A sky photometer of 0.52 kg sits on a square table above a Venus lander's brake disc, and two upright supports carry the table. The table is 96 mm square, its centre 868 mm from the lander's centre line and its underside 1,234 mm above the ground. The supports are welded under its two radial edges. Below them the disc rises outward from height 1,132 at radius 790 to 1,151 at radius 900. A raised rim starts at radius 915, and a stiffening rib passes between the supports. Photometer and table see 170 g downward, cold, and later gas at 490 °C. Four supports are made a year.

With its table the photometer weighs about 0.6 kg, so entry puts 0.6 × 9.81 × 170 / 2 = 500 N on each leg. Flat plates carry that easily and leave the rib free between them.

The leg is 2 mm titanium grade 2, laser-cut and welded to disc and table. Its top is 96 mm long, the full length of the table. The foot runs from radius 790 to 900, which stops nearly 14 mm short of the rim and leaves room to weld. The foot's slope follows the disc at the leg's own distance from the radial line, so it sits without a gap.

A 48 mm hole takes out 16 g. About 52 mm of width is left beside it, and the stress there is 500 / (52 × 2) = 5 MPa.

CAD program (build123d, mm):

```python
"""Photometer leg."""

from math import hypot
from build123d import *

DISC_R = 1050
DISC_T = 2.5
DISC_Z = 1070
DISC_FLAT_R = 430
DISC_RISE = 103
DISC_SLOPE = DISC_RISE / (DISC_R - DISC_FLAT_R)
DISC_TOP = DISC_Z + DISC_T
BRACKET_T = 2
PHOTOMETER_R = 868
PHOTOMETER_Z = 1236
PHOTOMETER_W = 96
PHOTOMETER_LEG, PHOTOMETER_EYE = (790, 900), (852, 1196, 48)


def disc_top(r):
    return DISC_TOP + max(r - DISC_FLAT_R, 0) * DISC_SLOPE


foot = [(r, disc_top(hypot(r, PHOTOMETER_W / 2))) for r in PHOTOMETER_LEG]
top = [(PHOTOMETER_R + side * PHOTOMETER_W / 2, PHOTOMETER_Z - BRACKET_T) for side in (1, -1)]
with BuildPart() as leg:
    with BuildSketch(Plane.XZ):
        Polygon(*foot, *top, align=None)
        with Locations(PHOTOMETER_EYE[:2]):
            Circle(PHOTOMETER_EYE[2] / 2, mode=Mode.SUBTRACT)
    extrude(amount=BRACKET_T / 2, both=True)

result = leg.part
```
